Inside a hollow robot joint, a tube leads cables through and carries the output's angle to an encoder at the far end. Measured from the output flange's outer face: the flange's bore is 26 mm, 7 mm long, and the tube must stay fixed in it. Two ball bearings of 25 mm bore guide the tube, at 11.7 to 15.7 and 114.4 to 118.4 mm; they stay in the joint when the flange comes off. Between them a shaft with a 28 mm bore spins at 2,020 rpm. The encoder ring, 25 mm in bore with a flat 0.5 mm deep, sits from 127.4 to 132.4 mm and must slide 1 mm either way for setting. A plastic bush grips the tube's end beyond it. Cables and plugs need 19 mm clear inside a 0.4 mm liner. 8,000 a year.

Nineteen millimetres for the plugs plus the liner make a 20 mm bore, and the bearings fix 25 outside. That leaves a 2.5 mm wall, enough for a tube that carries only cables and an angle. It is turned from drawn 7075 tube, 137.3 mm long, and anodised.

A collar 29 mm across stops against the flange's outer face. Behind it the shank is 26.06 mm, a press fit of 0.03 a side, so the tube can't slip and falsify the angle. The shank ends at 11.2 mm, 0.5 mm before the first bearing; the flange's bore needs only the first 7. A shank that runs on to 11.7 mm leaves no gap: if it comes out the least bit long, the flange's screws press it on the bearing's inner ring and overload the balls.

From there on the tube is 24.98 mm and slides through both bearings. So once bush and encoder ring are off, flange and tube come out together, and the bearings stay. It also runs 1.5 mm clear of the spinning shaft.

A flat is milled from 126.4 mm to the end. It keys the encoder ring at every setting and lets it slide on. The bore's edge at the collar is rounded by 1.5 mm, for the cables that twist there.

The part in build123d (millimetres):

```python
"""Large cable tube. Its axis is z, toward the encoder; the output flange's outer face lies at z = -84."""

import math
from build123d import *

RATIO, EFFICIENCY = 101, 0.65  # 200 and 202 teeth, the ring turns
VOLTS = 48
PLAY = 0.025  # a side, off a spigot
PRESS = 0.03  # a side, onto a pressed seat
FIT = 0.01  # a side: a bearing's or an encoder's ring is this loose where it slides or is bonded
LEAD = 0.5  # lead-in chamfer
BAND = 1.5
GEAR_LAND, NOSE_RELIEF = 6, 0.2  # the gear's seat takes its brim and this much of its race; the X-ring's bore before it is wider
BEARING_WIDE, TUBE_BEARING_WIDE, SEAL_WIDE = 7, 4, 4
FRONT_SINK = 3.5  # the front bearing lies this deep, under the snap ring that takes the wave generator's thrust toward the cap
SNAP_THICK = 1.5
SNAP_PLAY = 0.05
PLATE_LIP, BEARING_SPRING = 1.2, 1.5  # behind the rear bearing, which floats: the plate's lip and the wave washer's working height
TAIL_SINK = 3
SHANK_AIR = 0.5  # the pressed shank ends this far before the first bearing, so that the flange's screws can't press it on the inner ring
SEAL_STOP = 1.5
TRACK_RELIEF = 0.1
PLATE_FLOOR, PLATE_RIM, SUPPORT, SPACER, BOARD = 4, 7.5, 5, 5, 1.6  # the stack behind the motor
WASHER, LINING, STAR = 1, 0.8, 1.5  # the brake's clutch
WAVE_SPRING = 2
FRICTION = 0.35  # of the linings on the star wheel, within a fifth
TUBE_FLAT = 0.5
READER, READER_AIR, READER_OFFSET = 0.9, 0.4, 1.8  # an iC-MU's height, the air over it, and from its middle to the outer track
RING_HIGH = 5
RING_FACE = 1.2
MOTOR_RING_SET, OUTPUT_RING_SET = 0.6, 1
BUSH_SEAT = 2.8
LINER = 0.4  # the wall of the cable tube's PTFE liner, whose collar the bush holds down
WIDE_PAD = (50, 12)


class Sizes(dict):
    def __getattr__(self, name):
        return self[name]


HEAVY = Sizes(wire="AWG16", fuse=15, across=7.2, tie=30, tail=8.7, bridge=10, peg=4, pegs=8.4, peg_hole=3)


def joint_size(**sizes):
    """One size of joint. Its axis is z, toward the cap; the port's axis is x; the output lies at -z."""
    j = Sizes(**sizes)
    j.seat_r = j.r - BAND
    j.nose = -j.out + j.gap
    j.gear_face = -j.out + j.flange_rise
    j.wave_z = j.gear_face + j.wave_screw + 0.7
    j.wave_top = j.wave_z + j.wave_long
    j.wave_holes_r = (j.tube[1] + j.front[0]) / 4
    j.dish_z = j.gear_face - j.flange_web
    j.race_z = j.gear_face + j.spline_long
    j.gear_seat = j.race_z + j.race_long + j.brim
    j.land_z = j.gear_seat - j.brim - GEAR_LAND
    j.nose_r = j.gear_r + NOSE_RELIEF
    j.web_top = j.gear_seat + 1 + j.web
    j.front_top = j.web_top - FRONT_SINK
    j.front_z = j.front_top - BEARING_WIDE
    j.snap_z, j.snap_top = j.front_top - SNAP_PLAY, j.front_top + SNAP_THICK + SNAP_PLAY
    j.seal_z = j.front_z - SEAL_STOP - SEAL_WIDE
    j.hub_z = j.seal_z - LEAD
    j.track_r = j.front[0] / 2 - TRACK_RELIEF
    j.stack_z = j.web_top + 1 + j.winding
    j.barrel_top = j.stack_z + j.stack + j.winding + 3.5
    j.barrel_r = j.stator_r + PLAY
    j.boss_r = j.stator_r + 4.5
    j.front_seat_r = j.front[1] / 2 + FIT
    j.plate_top = j.barrel_top + PLATE_FLOOR
    j.rear_top = j.plate_top - PLATE_LIP - BEARING_SPRING
    j.rear_z = j.rear_top - j.rear_wide
    j.bearing_spring = (sum(j.rear) / 2, j.rear[1] - 0.4)
    j.plate_r = j.post_r + 3.2
    j.clutch_z = j.plate_top + 0.5
    j.star_z = j.clutch_z + 2 * WASHER + WAVE_SPRING + LINING
    j.clip_z = j.star_z + STAR + LINING + WASHER
    j.lining_bore = j.stub + 1
    j.spring_force = 1000 * j.slip / RATIO / (2 * FRICTION * (j.lining_bore / 2 + j.lining_r) / 2)
    j.support_z = j.plate_top + PLATE_RIM
    j.deck_z = j.support_z + SUPPORT
    j.board_z = j.deck_z + SPACER
    j.board_top = j.board_z + BOARD
    j.motor_ring_z = j.board_z - READER - READER_AIR
    j.output_ring_z = j.board_top + READER + READER_AIR
    j.shaft_top = j.motor_ring_z - RING_FACE - MOTOR_RING_SET
    j.tail_z = j.shaft_top - TAIL_SINK - TUBE_BEARING_WIDE
    j.ring_seat = j.tail[0]
    j.tube_head = j.dish_z - 1.5
    j.tube_flat_z = j.output_ring_z - OUTPUT_RING_SET
    j.bush_z = j.output_ring_z + RING_HIGH + OUTPUT_RING_SET + BUSH_SEAT
    j.tube_top = j.bush_z - LINER
    j.reader_r = j.pole * j.pole_pairs / math.pi - READER_OFFSET
    j.board_flat = j.post_r - j.flat_back
    j.rated = min(j.gear_torque, math.floor(j.motor_torque * RATIO * EFFICIENCY))
    j.motor_amps = round(j.motor_torque * j.motor_rpm * math.pi / 30 / (math.sqrt(1.5) * VOLTS), 1)  # rms, in each lead
    return j


LARGE = joint_size(
    name="Large", r=75.5, out=81, gap=1.5, seat=14, overlap=1.1, blend=3.5, bore_r=69.5, wall=4.6,
    seam_screw=5, seam_count=10, seam_long=12, spigot_r=61.5, flange_rise=4, flange_web=7,
    rim=56, slope=20, crown=94, tilt=2.5, dome=3, edge=8, post_r=63.5, flat_back=2, cap_play=0.95,
    posts={33: 50, 98: 40, 180: 40, -98: 40, -33: 50},
    gear=32, gear_r=71, gear_holes_r=66, gear_screw=5, gear_screw_long=35, spline_r=55, spline_holes_r=50, race_r=58,
    flange_screw_long=30, pitch_r=40.6, spline_long=15, race_long=24, brim=4, roller=4,
    wave_long=12, wave_screw=4, wave_screw_long=20, gear_grams=2940,
    web=6.5, front=(50, 65), snap_groove=66.5, seal=58, rear=(40, 52), rear_wide=7, rear_free=4, rear_load=55, tube=(25, 32), tail=(25, 32), tube_bore=20,
    stator_r=57.5, air_r=43.5, rotor_bore=72, stack=28, winding=6.5, stator_rim=2.8, slots=24, poles=28,
    motor_torque=4.75, motor_rpm=2200, motor_grams=(710, 300, 405), motor_wire="AWG12",
    stub=38, lining_r=25, clip=1.75, groove=36, pin_r=38, ring_r=28, pole=1.28, pole_pairs=64,
    plate_angles=(60, 150, 210, 300), pin_angles=(75, 195), board_angles=(45, 135, 225, 315), board_r=67.5, pad=WIDE_PAD, pad_at=(-2, -45),
    sockets={"J1": (-38, 22, -100), "J2": (27, 34, -50), "J3": (44, -19, 0), "J4": (-14, 45, 90), "J5": (44, -7, 0)},
    buses={"J1": HEAVY, "J2": HEAVY}, ties=("J1", "J2"), gear_torque=280, peak=330, slip=420, speed=120)


def corners(points):
    """Breaks the corners of an outline: (x, y, c) has a chamfer c, (x, y, -r) a radius r.
    Gives (x, y, radius of the arc that ends there; positive if it turns left)."""
    out = []
    for before, here, after in zip([points[-1], *points], points, [*points[1:], points[0]]):
        size = here[2] if len(here) > 2 else 0
        if not size:
            out.append((here[0], here[1], 0))
            continue
        at = Vector(here[:2])
        back, on = (Vector(before[:2]) - at).normalized(), (Vector(after[:2]) - at).normalized()
        reach = size if size > 0 else -size / math.tan(math.acos(back.dot(on)) / 2)
        start, end = at + back * reach, at + on * reach
        out += [(start.X, start.Y, 0), (end.X, end.Y, 0 if size > 0 else math.copysign(size, on.cross(back).Z))]
    return out


def outline(points, plane=Plane.XY):
    path = corners(points)
    with BuildSketch(plane) as sketch:
        with BuildLine():
            for start, end in zip([path[-1], *path], path):
                if end[2]:
                    RadiusArc(start[:2], end[:2], -end[2])
                else:
                    Line(start[:2], end[:2])
        make_face()
    return sketch.sketch


def section(points):
    """Half a section of a round piece, from (radius, z) points."""
    return outline(points, Plane.XZ)


def cable_tube_section(j):
    """It slips through its two bearings, so that the flange comes off with its screws."""
    r, bore, seat, head = j.tube[0] / 2, j.tube_bore / 2, j.ring_seat / 2 - FIT, j.tube_head
    shank_z = j.wave_z - SHANK_AIR
    neck = [(r - FIT, j.wave_z + 5), (seat, j.wave_z + 9)] * (j.tail != j.tube)
    return [(bore, head, -1.5), (r + 2, head, 0.3), (r + 2, j.dish_z), (r + 0.5 + PRESS, j.dish_z),
            (r + 0.5 + PRESS, shank_z, 0.2), (r - FIT, shank_z), *neck, (seat, j.tube_top, 0.3), (bore, j.tube_top, 0.3)]


j = LARGE

with BuildPart() as tube:
    revolve(section(cable_tube_section(j)), Axis.Z)
    with Locations((j.ring_seat / 2 - TUBE_FLAT - PLAY, 0, j.tube_flat_z)):
        Box(2, j.ring_seat, j.tube_top, align=(Align.MIN, Align.CENTER, Align.MIN), mode=Mode.SUBTRACT)

result = tube.part
```
